- Job: joins a demolition crusher's jaws, cylinders and slewing ring. 150 a year, outdoors among rubble.
- Datum: midway between jaw pivots; X across, Y along pins, front −Y, Z up.
- Jaws: 140 mm pins at X ±162, Z 0, 4,000 kN each in a full cut at mid-blade, outward and 24° down. Thrust-plate seats 222 mm across at Y ±80.5; pin heads seat at Y 133, nuts at Y −140.
- Cylinders: 110 mm pins, 250 mm long, at X ±357, Z 886; eyes 138 mm wide. Each pushes 1,900 kN up and inward, 16 to 21° off Z. Their 315 mm barrels swing alongside.
- Slewing ring: 380 mm bore, seat at Z 1,010, 18 M20 screws at radius 244.
- Valve: 120 × 250 × 175 mm, hanging on the axis from Z 973, reached from front and rear. Hoses loop below it to the rods.
- Torque plate: turns the valve with the frame; 370 mm across, on the ring's pilot at Z 1,016, four M12 screws at radius 167, 15° off X.
- Covers: 358 × 258 mm, front and rear, centred at Z 805; four M16 bolts each, at X ±144 and 96 mm above and below the centre.
- Transport lock: 22 mm hole at Y −378.
- Needs a lifting point.

Every bite pushes the ears up, and the pivots down and apart. In a full cut at mid-blade each pivot takes about 3,700 kN outward and 1,600 kN down, so the frame ties the pivots to each other as well as to the ears. I cast it in 42CrMo4 with cores, then quench and temper it. Welded plate would put seams at the ear roots, where this load turns.

Two 20 mm walls enclose the valve. The sides are open for the rods and scooped for the barrels. Four ribs, about 35 mm thick, run beside the slots from pivots to ears, and blend into the chamber with R15. The lifting eye has the same radius, because it stands on a stretched wall.

The thinner pivot lug, at the rear, is 52.5 mm. Half the pivot load presses it with 2,000,000 / (140 × 51.5) = 277 MPa. Each ear has two 55 mm lugs with machined pads 140 mm apart, so the rest of the slot can stay as cast.

The ring sits on a 570 mm face round a 6 mm pilot. Windows front and rear reach the valve, and four holes drain its chamber.

The part in build123d (millimetres):

```python
"""Frame."""

import functools
import math
from build123d import *

PIVOT_X = 162
UPPER_PIN = (357, 886)  # rod's pin in the frame: x, z
DRAFT, STOCK, RING_STOCK = 1.2, 4, 2.5  # of the castings; stock a side in cored holes, and on the frame's seat for the slewing ring
CAST_EDGE_BREAK = 1


def sin(angle):
    return math.sin(math.radians(angle))


def cos(angle):
    return math.cos(math.radians(angle))


def tan(angle):
    return math.tan(math.radians(angle))


def polar(radius, angle):
    return radius * cos(angle), radius * sin(angle)


M12 = (12, 1.75, 10.2)
M16 = (16, 2, 14)
M20 = (20, 2.5, 17.5)
HOLD_DOWN_D = 9
PIVOT_D = 140
FORK_HALF = 80.5
THRUST_D = 220
THRUST_SCREW_R, THRUST_SCREW_SEAT, THRUST_SINK_D = 86, 122.5, 15  # the screws end 2.5 under the plates' faces
THRUST_SCREW_AT, THRUST_SCREW_ANGLES = 135, (-8, 8)  # opposite the load, and out of the lug's hoop tension
HEAD_SEAT = 133
HEAD_FLATS = 155
NUT_SEAT = 140
LOCK_R = 112
LOCK_ANGLES = (67.5, 82.5, 97.5, 112.5)
EYE_PIN_D = 110
EYE_PIN_HALF = 125
EYE_SLOT_HALF, EYE_PAD_D, EYE_PAD_STOCK, CAST_SLOT_HALF = 70, 150, 3, 74  # each eye runs between two machined pads in a wider cored slot
KEY_D, KEY_LENGTH, KEY_R, KEY_PLAY = 12, 30, 54, 0.2  # under each cap a round key lies half in the pin and half in its lug
EAR_KEY_ANGLE = 270
ROD_HEAD_D = 200
FRAME_TOP, FRAME_HALF, BOSS_HALF, WAIST, SLOT_HALF, WALL = 1006, 288, 145, 209, 76, 20
FRAME_OUTLINE = [(0, -114, 500), (384, -161, 132), (WAIST, 214, 300), (WAIST, 600, 350), (262, 778, 130), (402, 808, 85), (476, 930, 20), (428, FRAME_TOP, 80)]
FRAME_SIDE = [(BOSS_HALF, -250, 0), (BOSS_HALF, 250, 500), (FRAME_HALF, 660, 60), (FRAME_HALF, 1100, 0)]  # y, z
FRAME_PLAN = [(150, 348, 0), (368, 138, 120), (520, 138, 0)]  # x, y
FRAME_TEETH, TEETH_HALF = [(0, -128, 22), (63, -178, 16), (125, -115, 10), (125, -60, 10)], 110
TEETH_FLAT = -167  # the casting stands on these flats while the ring's seat is cut
FRAME_RECESS, RECESS_DEPTH = [(146, 212, 60), (146, 598, 70)], 8
LIFTING_EYE, LIFTING_EYE_THICK = [(-130, 245, 10), (-248, 300, 72), (-248, 420, 72), (-165, 440, 10)], 30  # y, z
LIFTING_HOLE, LIFTING_HOLE_D = (-200, 350), 44
LIFTING_EYE_ROOT = 15  # blends the eye into the wall, which every bite stretches
FRAME_TAB, TAB_THICK, LOCK_HOLE_Y, LOCK_HOLE_D = [(200, -240, 0), (200, -290, 30), (52, -350, 120), (0, -425, 30)], 22, -378, 22
FRAME_LIP_R, LIP_HOLES = 353, [(-80, 318), (80, 318)]
WEB_UNDERSIDE, CHAMBER_FLOOR, ROOF = 490, 540, 975  # the hoses hang in loops over the chamber's floor
DRAINS = [(x, y) for x in (-38, 38) for y in (-70, 70)]
FRAME_CHAMBER = [(182, CHAMBER_FLOOR, 22), (190, 720, 120), (268, 830, 40), (268, ROOF, 22)]
CHAMBER_SIDE = [(150, 420, 0), (FRAME_HALF - WALL, 660, 60), (FRAME_HALF - WALL, 1100, 0)]  # y, z; leaves a full wall behind the recesses
FRAME_HOLLOW = [(182, 165, 25), (182, CHAMBER_FLOOR - WALL, 25)]
FRAME_TIE, TIE_HALF = [(138, 100, 20), (138, 650, 300), (245, 1000, 20), (340, 1000, 20), (340, 100, 20)], 111
TIE_ROOT = 15  # blends the ribs into the chamber's floor and walls
HOOD_R = ROD_HEAD_D / 2 + 8
FRAME_ROD_SLOT = [(120, CHAMBER_FLOOR + 4, 8), (530, 760, 20), (530, 934, 8), (455, 934, 6), (432, UPPER_PIN[1] + HOOD_R + 3, 85), (310, UPPER_PIN[1] + HOOD_R + 3, 60), (270, ROOF - 8, 30), (120, ROOF - 8, 8)]
EAR_SEAT_D, NUT_SEAT_R, NUT_SEAT_TOP, HEAD_POCKET_R, HEAD_POCKET_CORNER = 144, 140, 120, 118, 12
COVER_Z = 805
COVER_BOLTS = [(x, z) for x in (-144, 144) for z in (-96, 96)]
WINDOW_WIDTH, WINDOW_HEIGHT = 230, 196
RING_SEAT = 1010
RING_BORE = 380
RING_PAD_D, RING_PILOT, PILOT_PLAY, TOP_OPENING_D = 570, 6, 0.2, 290
RING_PILOT_D = RING_BORE - PILOT_PLAY
INNER_BOLT_R = 244
INNER_BOLT_ANGLES = range(10, 360, 20)
TORQUE_SCREWS = [polar(167, angle) for angle in (15, 165, 195, 345)]
UP = (0, 0, 1)
DOWN = (0, 0, -1)
FRONT = (0, -1, 0)
REAR = (0, 1, 0)
RIGHT = (1, 0, 0)


def outline(corners):
    """The face inside corners (x, y, radius)."""
    if sum(a[0] * b[1] - a[1] * b[0] for a, b in zip(corners, corners[1:] + corners[:1])) < 0:
        corners = corners[::-1]
    with BuildSketch() as sketch:
        with BuildLine():
            FilletPolyline(*[c[:2] for c in corners], radius=[c[2] for c in corners], close=True)
        make_face()
    return sketch.face()


def flipped(corners):
    return [(-x, y, r) for x, y, r in reversed(corners)]


def symmetric(half):
    return half + [c for c in flipped(half) if c[0]]


def shifted(corners, dx, dy=0):
    return [(x + dx, y + dy, r) for x, y, r in corners]


def box_corners(width, height, radius, x=0, y=0):
    return [(x + i * width / 2, y + j * height / 2, radius) for i, j in ((-1, -1), (1, -1), (1, 1), (-1, 1))]


def front(depth):
    """The plane that lies so far in front of the middle, facing the viewer."""
    return Plane.XZ.offset(depth)


def facing(at, way):
    return Location(Plane(at, z_dir=way))


def pad(corners, plane, height, slope=DRAFT, edge=0):
    """A cast pad that rises from the plane (or sinks behind it), with draft and a rounded far edge."""
    if height < 0:
        return pad(flipped(corners), Plane(plane.origin, -plane.x_dir, -plane.z_dir), -height, slope, edge)
    with BuildPart() as part:
        extrude(outline(corners), amount=height, taper=slope)
        if edge:
            fillet(part.faces().sort_by(Axis.Z)[-1].edges(), edge)
    return part.solid().moved(plane.location)


def prism(corners, plane, reach):
    """An outline drawn out to both sides of its plane."""
    with BuildPart() as part:
        extrude(outline(corners), amount=reach, both=True)
    return part.solid().moved(plane.location)


def turned(profile):
    """A solid of revolution about Z; the profile lists (diameter, z)."""
    with BuildPart() as part:
        with BuildSketch(Plane.XZ):
            Polygon(*[(d / 2, z) for d, z in profile], align=None)
        revolve(axis=Axis.Z)
    return part.solid()


def ring(bore, outside, top, bottom):
    return turned([(bore, top), (outside, top), (outside, bottom), (bore, bottom)])


def boss(diameter, height, edge=0, slope=2):
    """A round cast boss on z = 0."""
    with BuildPart() as part:
        add(turned([(0, 0), (diameter, 0), (diameter - 2 * height * tan(slope), height), (0, height)]))
        if edge:
            fillet(part.faces().sort_by(Axis.Z)[-1].edges(), edge)
    return part.solid()


def creases(faces):
    """The edges at which two of these faces meet at an angle."""
    sides = {}
    for face in faces:
        for edge in face.edges():
            sides.setdefault(edge, []).append(face)
    return ShapeList(e for e, f in sides.items() if len(f) == 2 and f[0].normal_at(e @ 0.5).get_angle(f[1].normal_at(e @ 0.5)) > 3)


def off_parting(part):
    """The creases of a front half that don't lie in the parting."""
    return [e for e in creases(part.faces()) if (e @ 0.5).Y < -1]


def hole(at, along, d, depth):
    return {"at": list(at), "along": list(along), "d": d, "depth": depth}


def tapped(at, along, thread, length, depth=None):
    """A tapped hole; without a depth it is drilled three pitches past its thread."""
    major, pitch, core = thread
    return {**hole(at, along, core, depth or math.ceil(length + 3 * pitch)), "tap": major, "pitch": pitch, "tap_depth": length}


def drilled(holes):
    """What drills with a point of 118 degrees, and taps after them, take away."""
    cuts = []
    for h in holes:
        d, depth = h["d"], h["depth"]
        mouth = [(h["tap"], 0), (h["tap"], h["tap_depth"]), (d, h["tap_depth"])] if "tap" in h else [(d, 0)]
        cuts.append(turned([(0, 0), *mouth, (d, depth), (0, depth + d / 2 / tan(59))]).moved(facing(h["at"], h["along"])))
    return cuts


def bored(at, along, d, depth):
    """A bore or counterbore with a flat floor."""
    return ring(0, d, 0, depth).moved(facing(at, along))


def lead_in(at, along, d, size=1):
    """The chamfer at a bore's mouth."""
    return turned([(0, 0), (d + 2 * size, 0), (d - 2, size + 1), (0, size + 1)]).moved(facing(at, along))


def pilot_seat(d, outside, height):
    """What is cut away round a chamfered pilot that stands on z = 0."""
    return turned([(d, 0), (d, height - 1), (d - 4, height + 1), (d - 4, height + 10), (outside, height + 10), (outside, 0)])


def cored(x, z, d, reach):
    """The core of a pin hole along Y, with a print at each end."""
    tip = d - 2 * reach * tan(DRAFT)
    return turned([(0, -reach), (tip, -reach), (d, 0), (tip, reach), (0, reach)]).moved(facing((x, 0, z), FRONT))


def eye_pad(x, z):
    """The front one of the two pads between which a cylinder's eye runs."""
    return boss(EYE_PAD_D, CAST_SLOT_HALF + 1 - EYE_SLOT_HALF + EYE_PAD_STOCK).moved(facing((x, -CAST_SLOT_HALF - 1, z), REAR))


def key_seats(x, z, angle):
    dx, dz = polar(KEY_R, angle)
    return [hole((x + dx, side * EYE_PIN_HALF, z + dz), (0, -side, 0), KEY_D + KEY_PLAY, KEY_LENGTH + 1) for side in (1, -1)]


def frame_side(inset):
    """The frame's thickness along its length, with both faces set in so far."""
    return prism(symmetric(shifted(FRAME_SIDE, -inset)), Plane.YZ, 600)


def frame_plan(inset):
    """The frame seen from above, where it narrows toward the ears."""
    half = shifted(FRAME_PLAN, -inset / 2, -inset)
    return prism(symmetric([(x, -y, r) for x, y, r in half] + half[::-1]), Plane.XY.offset(400), 700)


@functools.cache
def frame_skin():
    """The frame from outside: ears, waist and pivot boss, with its teeth, recesses, lifting eye and locking tab."""
    with BuildPart() as faces:
        add(frame_side(0))
        add(frame_plan(0), mode=Mode.INTERSECT)
        fillet([e for e in creases(faces.faces()) if 200 < abs((e @ 0.5).X) < 400 and -200 < (e @ 0.5).Z < 1090], 12)
    with BuildPart() as recess:
        add(pad(symmetric(FRAME_RECESS), front(FRAME_HALF), BOSS_HALF - FRAME_HALF - 20, 2))
        add(frame_side(RECESS_DEPTH), mode=Mode.SUBTRACT)
        fillet([e for e in creases(recess.faces()) if (e @ 0.5).Y > 1 - FRAME_HALF], 4)
    with BuildPart() as ledges:  # the locking tab in front and a lip behind
        with BuildSketch(Plane.XY.offset(FRAME_TOP)):
            Circle(FRAME_LIP_R)
            with Locations((0, FRAME_LIP_R)):
                Rectangle(2 * FRAME_TAB[0][0], 200, mode=Mode.INTERSECT)
            add(outline(symmetric(FRAME_TAB)))
        extrude(amount=-TAB_THICK)
    with BuildPart() as lifting_eye:
        add(pad(box_corners(LIFTING_EYE_THICK + 5, 260, 10, 0, 345), front(120), 150))
        add(prism(LIFTING_EYE, Plane.YZ, 30), mode=Mode.INTERSECT)
    with BuildPart() as frame:
        add(pad(symmetric(FRAME_OUTLINE), front(0), FRAME_HALF + 10))
        add(faces.part, mode=Mode.INTERSECT)
        fillet(off_parting(frame), 9)
        add(recess.part, mode=Mode.SUBTRACT)
        add(pad(symmetric(FRAME_TEETH), front(0), TEETH_HALF, edge=5))
        for side in (1, -1):
            seat = facing((side * UPPER_PIN[0], -FRAME_HALF, UPPER_PIN[1]), REAR)
            add(boss(EAR_SEAT_D + 4, FRAME_HALF - EYE_PIN_HALF - STOCK, slope=DRAFT).moved(seat), mode=Mode.SUBTRACT)
        mirror(about=Plane.XZ)
        add(ledges.part)
        add(lifting_eye.part)
        fillet(frame.edges(Select.NEW), LIFTING_EYE_ROOT)
        add(ring(0, RING_PAD_D, RING_SEAT + RING_STOCK, FRAME_TOP - 16))
        add(ring(0, RING_PILOT_D + 2 * RING_STOCK, RING_SEAT + RING_PILOT + RING_STOCK, RING_SEAT))
    return frame.solid()


@functools.cache
def frame_cores():
    """The jaws' slot with the hollow over it, and the valve's chamber with the rods' slots, windows and top opening."""
    with BuildPart() as ties:
        add(pad(FRAME_TIE, front(0), TIE_HALF, edge=10))
        mirror(about=Plane.XZ)
        mirror(about=Plane.YZ)
    with BuildPart() as hollow:
        add(prism(symmetric(FRAME_HOLLOW), Plane.XZ, 300))
        add(frame_side(WALL + RECESS_DEPTH), mode=Mode.INTERSECT)
        fillet(creases(hollow.faces()), 15)
        add(ties.part, mode=Mode.SUBTRACT)
    with BuildPart() as lower:
        add(pad(symmetric([(350, -230, 50), (350, 150, 50), (270, WEB_UNDERSIDE, 50)]), front(0), SLOT_HALF, edge=40))
        add(pad(symmetric(shifted(FRAME_HOLLOW, -2, -2)), front(0), CAST_SLOT_HALF - 8, edge=15))
        mirror(about=Plane.XZ)
        add(hollow.part)
    with BuildPart() as upper:
        add(pad(FRAME_ROD_SLOT, front(0), CAST_SLOT_HALF, edge=4))
        add(eye_pad(*UPPER_PIN), mode=Mode.SUBTRACT)
        mirror(about=Plane.YZ)
        add(pad(box_corners(WINDOW_WIDTH, WINDOW_HEIGHT, 45, 0, COVER_Z), front(200), FRAME_HALF - 150))
        mirror(about=Plane.XZ)
        with BuildPart() as chamber:
            add(prism(symmetric(FRAME_CHAMBER), Plane.XZ, 300))
            add(prism(symmetric(CHAMBER_SIDE), Plane.YZ, 600), mode=Mode.INTERSECT)
            add(frame_plan(WALL), mode=Mode.INTERSECT)
            fillet(creases(chamber.faces()), 10)
            add(ties.part, mode=Mode.SUBTRACT)
            fillet(creases(chamber.faces()), TIE_ROOT)
        add([cored(side * UPPER_PIN[0], UPPER_PIN[1], EYE_PIN_D - 2 * STOCK, EYE_PIN_HALF + 60) for side in (1, -1)])
        add(ring(0, TOP_OPENING_D, RING_SEAT + 20, ROOF - 10))
    return [lower.solid(), upper.solid()]


THRUST_SCREWS = [(side * (PIVOT_X + x), z) for side in (1, -1) for x, z in (polar(THRUST_SCREW_R, THRUST_SCREW_AT + angle) for angle in THRUST_SCREW_ANGLES)]
LOCK_SCREWS = [(side * PIVOT_X + x, z) for side in (1, -1) for x, z in [polar(LOCK_R, LOCK_ANGLES[0])]]
FRAME_THRUST_HOLES = [hole((x, side * BOSS_HALF, z), (0, -side, 0), HOLD_DOWN_D, BOSS_HALF - SLOT_HALF + 2) for x, z in THRUST_SCREWS for side in (1, -1)]
FRAME_LIP_HOLES = [hole((x, y, FRAME_TOP), DOWN, HOLD_DOWN_D, 40) for x, y in LIP_HOLES]
LIP_MOUTHS = [((x, y, z), inward) for x, y in LIP_HOLES for z, inward in ((FRAME_TOP, DOWN), (FRAME_TOP - TAB_THICK, UP))]
FRAME_DRAINS = [hole((x, y, CHAMBER_FLOOR), DOWN, HOLD_DOWN_D, WALL + 4) for x, y in DRAINS]
FRAME_HOLES = [
    *[tapped((x, side * FRAME_HALF, COVER_Z + z), (0, -side, 0), M16, WALL + 4, WALL + 10) for x, z in COVER_BOLTS for side in (1, -1)],
    *[tapped((x, -NUT_SEAT, z), REAR, M12, 20) for x, z in LOCK_SCREWS],
    *[tapped((*polar(INNER_BOLT_R, angle), RING_SEAT), DOWN, M20, 40) for angle in INNER_BOLT_ANGLES],
    *[tapped((x, y, RING_SEAT + RING_PILOT), DOWN, M12, 26) for x, y in TORQUE_SCREWS],
    *[seat for side in (1, -1) for seat in key_seats(side * UPPER_PIN[0], UPPER_PIN[1], EAR_KEY_ANGLE)],
    hole((0, LOCK_HOLE_Y, FRAME_TOP), DOWN, LOCK_HOLE_D, 36),
    hole((-LIFTING_EYE_THICK, *LIFTING_HOLE), RIGHT, LIFTING_HOLE_D, 2 * LIFTING_EYE_THICK),
]


def head_pocket(inset=0):
    """The pocket for a pivot pin's head, whose flat lies against a shoulder."""
    with BuildSketch() as pocket:
        Circle(HEAD_POCKET_R - inset)
        with Locations((inset - HEAD_FLATS / 2 - 0.5, 0)):
            Rectangle(300, 300, align=(Align.MIN, Align.CENTER), mode=Mode.INTERSECT)
        if inset < HEAD_POCKET_CORNER:
            fillet([v for v in pocket.vertices() if abs(v.Y) > 1], HEAD_POCKET_CORNER - inset)
    return pocket.face()


with BuildPart() as frame:
    add(frame_skin())
    add(frame_cores(), mode=Mode.SUBTRACT)
    # the nuts' seat in front
    with BuildSketch(front(NUT_SEAT)):
        with Locations((PIVOT_X, 0), (-PIVOT_X, 0)):
            Circle(NUT_SEAT_R)
        with Locations((0, NUT_SEAT_TOP)):
            Rectangle(2 * PIVOT_X, NUT_SEAT_TOP + NUT_SEAT_R, align=(Align.CENTER, Align.MAX))
    extrude(amount=20, mode=Mode.SUBTRACT)
    with BuildSketch(front(-HEAD_SEAT)):
        with PolarLocations(PIVOT_X, 2):
            add(head_pocket())
    extrude(amount=-30, mode=Mode.SUBTRACT)
    for x in (PIVOT_X, -PIVOT_X):
        add(bored((x, BOSS_HALF, 0), FRONT, PIVOT_D, 2 * BOSS_HALF), mode=Mode.SUBTRACT)
        add(bored((x, FORK_HALF, 0), FRONT, THRUST_D + 2, 2 * FORK_HALF), mode=Mode.SUBTRACT)  # the thrust plates' seats
        add([lead_in((x, HEAD_SEAT, 0), FRONT, PIVOT_D), lead_in((x, -NUT_SEAT, 0), REAR, PIVOT_D)], mode=Mode.SUBTRACT)
    for x in (UPPER_PIN[0], -UPPER_PIN[0]):
        add(bored((x, BOSS_HALF, UPPER_PIN[1]), FRONT, EYE_PIN_D, 2 * BOSS_HALF), mode=Mode.SUBTRACT)
        add(bored((x, EYE_SLOT_HALF, UPPER_PIN[1]), FRONT, EYE_PAD_D + 2, 2 * EYE_SLOT_HALF), mode=Mode.SUBTRACT)
        for side in (1, -1):
            add(bored((x, side * EYE_PIN_HALF, UPPER_PIN[1]), (0, side, 0), EAR_SEAT_D - 4, 10), mode=Mode.SUBTRACT)
            add(lead_in((x, side * EYE_PIN_HALF, UPPER_PIN[1]), (0, -side, 0), EYE_PIN_D), mode=Mode.SUBTRACT)
    add([bored((x, side * THRUST_SCREW_SEAT, z), (0, side, 0), THRUST_SINK_D, 30) for x, z in THRUST_SCREWS for side in (1, -1)], mode=Mode.SUBTRACT)
    add(prism(box_corners(200, 20, 0, 0, TEETH_FLAT - 10), Plane.XZ, BOSS_HALF), mode=Mode.SUBTRACT)
    # the slewing ring's seat and pilot
    add(pilot_seat(RING_PILOT_D, RING_PAD_D + 20, RING_PILOT).moved(Pos(0, 0, RING_SEAT)), mode=Mode.SUBTRACT)
    add(ring(0, RING_PAD_D, RING_SEAT + 20, RING_SEAT + RING_PILOT), mode=Mode.SUBTRACT)
    add(drilled(FRAME_THRUST_HOLES + FRAME_DRAINS + FRAME_HOLES), mode=Mode.SUBTRACT)
    add(drilled(FRAME_LIP_HOLES), mode=Mode.SUBTRACT)  # hold the casting down on the table
    add([lead_in(at, inward, HOLD_DOWN_D, CAST_EDGE_BREAK) for at, inward in LIP_MOUTHS], mode=Mode.SUBTRACT)

result = frame.part
```
